The housing under a robot arm's turret is open below. This piece closes it against rain and holds a cup round the protruding motor. Other brackets carry the arm.

Datum: the turret's axis, on the housing's underside.
1. The underside is 94 mm wide, round about the axis at 47 mm radius, and ends square at x 282, with corners of 6 mm radius.
2. M4 threads: x 36, y ±41; x 108, y ±42; x 277, y ±24. A 1 mm gasket lies between.
3. The motor, 64 mm across, passes down through it.
4. The cup is 72 mm outside and 67 mm inside. Its rim must end 6 mm below the datum.
5. The cable chamber above runs from x 48 to 272, up to 86 mm wide. A way 16 mm wide joins it to the motor.
6. The robot's deck is 16 mm below the datum.
7. 60 a year.
8. The arm's brackets lie flat on the housing's sides from x 38 to 134, and reach 5 mm below the datum.

It carries no arm load, so depth for the screws and the cup decides its thickness. At 9 mm, with the gasket, it stays 6 mm above the deck.

The M4 cap heads sink into counterbores 4.5 mm deep, flush underneath, and clamp through the other 4.5 mm. From below, a recess of 72.1 mm, 4 mm deep, centres the cup for gluing, and its ledge stops the rim at the right height. The 67 mm opening clears the motor by 1.5 mm all round.

I mill it from 6061 plate. The top is pocketed to follow the cable chamber and its way, leaving a 3 mm floor. This takes out weight and gives the leads 6 mm more room. The rim left for the gasket is 4 mm wide at its narrowest along the sides. Only 1 to 2 mm of metal lies outside the counterbores, so they must be placed carefully.

At the full 94 mm, the plate would leave no gap to the arm's brackets, and its screw holes let it shift by 0.25 mm, so its edge could hold a bracket off the housing. The top 4.5 mm of both sides is therefore milled back by 0.5 mm from x 36 to 136. This keeps 0.25 mm free when the plate has shifted, and leaves the metal round the counterbores whole. The gasket lies between the brackets too, so I ask its designer to take 0.5 mm off its sides over the same length.

CAD program (build123d, mm):

```python
"""Base plate. The origin is on the turret's axis, 206 mm below the housing's underside, which is the brief's datum; z points up."""

from functools import cache
from math import acos, sin, tan
from build123d import *

BASE_R = 47
BASE_L = 282
BASE_LOW = 206
BASE_PLATE_T = 9
GASKET_T = 1
BASE_SCREWS = [(x, s * y) for x, y in ((36, 41), (108, 42), (277, 24)) for s in (1, -1)]
CLEAR = {2.5: 2.9, 3: 3.4, 4: 4.5, 5: 5.5, 6: 6.6, 8: 9}
CUT = Mode.SUBTRACT
HOLES = []


def way(face):
    return Vector(*[float(face[0] + "1") * (face[1] == a) for a in "XYZ"])


def spot(axis, level, p):
    return Vector(*{"X": (level, *p), "Y": (p[0], level, p[1]), "Z": (*p, level)}[axis])


def seat(face, level, p=(0, 0), turn=0):
    """The place whose z stands on that face."""
    return Location(Plane(spot(face[1], level, p), way("+Y" if face[1] == "X" else "+X"), way(face))) * Rot(0, 0, turn)


def flipped(points):
    return [(p[0], -p[1], *p[2:]) for p in reversed(points)]


def chain(runs):
    """A face inside runs of one point, or of three on an arc, with straight lines between them."""
    edges = []
    for run, after in zip(runs, runs[1:] + runs[:1]):
        if len(run) == 3:
            edges.append(Edge.make_three_point_arc(*run))
        if (Vector(run[-1]) - Vector(after[0])).length > 1e-6:
            edges.append(Edge.make_line(run[-1], after[0]))
    face = Face(Wire(edges))
    return face if face.normal_at().Z > 0 else -face


def outline(*corners):
    """A polygon; a third number rounds that corner."""
    points, runs = [Vector(c[0], c[1]) for c in corners], []
    for k, (p, c) in enumerate(zip(points, corners)):
        if len(c) < 3 or not c[2]:
            runs.append([p])
            continue
        a, b = (points[k - 1] - p).normalized(), (points[(k + 1) % len(points)] - p).normalized()
        half = acos(a.dot(b)) / 2
        runs.append([p + a * (c[2] / tan(half)), p + (a + b).normalized() * (c[2] / sin(half) - c[2]), p + b * (c[2] / tan(half))])
    return chain(runs)


def rect(u0, u1, v0, v1, r=0):
    return outline((u0, v0, r), (u1, v0, r), (u1, v1, r), (u0, v1, r))


def disc(d, at=(0, 0)):
    return Face(Wire.make_circle(d / 2, Plane((*at, 0))))


def slab(axis, low, high, *faces, mode=Mode.ADD):
    """Extrudes the sketches along an axis, from low to high."""
    plane = {"X": Plane.YZ.offset(low), "Y": Plane.XZ.offset(-low), "Z": Plane.XY.offset(low)}[axis]
    extrude([plane * f for f in faces], high - low, dir=way("+" + axis), mode=mode)


def sink(face, level, points, d, depth, turn=0):
    with Locations(*[Rot(0, 0, turn) * seat(face, level, p) for p in points]):
        Cylinder(d / 2, depth, align=(Align.CENTER, Align.CENTER, Align.MAX), mode=CUT)


def drill(face, level, points, d, depth, kind="drill", turn=0, **more):
    """Holes into the face that lies at this level, turned about Z. kind: drill, flat (a counterbore), ream or tap."""
    sink(face, level, points, d, depth, turn)
    HOLES.extend(dict(at=tuple(spot(face[1], level, p).rotate(Axis.Z, turn)), out=tuple(way(face).rotate(Axis.Z, turn)), d=d, depth=depth, kind=kind, **more) for p in points)


def clear(face, level, points, m, depth, head=0):
    """Clearance holes for screws, counterbored to the depth head."""
    if head:
        drill(face, level, points, {2.5: 5, 3: 6.5, 4: 8, 5: 9.5, 6: 11}[m], head, "flat")
    drill(face, level - head * float(face[0] + "1"), points, CLEAR[m], depth - head)


BASE_WAY, FOOT_BORE = (20, 70, -8, 8), 67


def base_outline():
    return outline((-BASE_R, -BASE_R, BASE_R), (BASE_L, -BASE_R, 6), (BASE_L, BASE_R, 6), (-BASE_R, BASE_R, BASE_R))


def base_room():
    half = [(48, 36, 11), (132, 36, 11), (146, 43, 11), (BASE_L - 10, 43, 11)]
    return outline(*half, *flipped(half))


PLATE_TOP = BASE_LOW - GASKET_T
FOOT_TOP = PLATE_TOP - BASE_PLATE_T


@cache
def make_base_plate():
    with BuildPart() as part:
        slab("Z", FOOT_TOP, PLATE_TOP, base_outline())
        slab("Z", FOOT_TOP + 3, PLATE_TOP, base_room(), mode=CUT)
        slab("Z", FOOT_TOP + 3, PLATE_TOP, rect(*BASE_WAY), mode=CUT)
        slab("Z", FOOT_TOP, PLATE_TOP, disc(FOOT_BORE), mode=CUT)
        slab("Z", FOOT_TOP, FOOT_TOP + 4, disc(72.1), mode=CUT)
        slab("Z", FOOT_TOP + 4.5, PLATE_TOP, *(rect(30.5, 141.5, s * (BASE_R + 5.5) - 6, s * (BASE_R + 5.5) + 6, 5.5) for s in (1, -1)), mode=CUT)  # clears the arm's brackets by 0.5; the cutter rounds its ends
        clear("-Z", FOOT_TOP, BASE_SCREWS, 4, BASE_PLATE_T, 4.5)
    return part.part


result = make_base_plate()
```
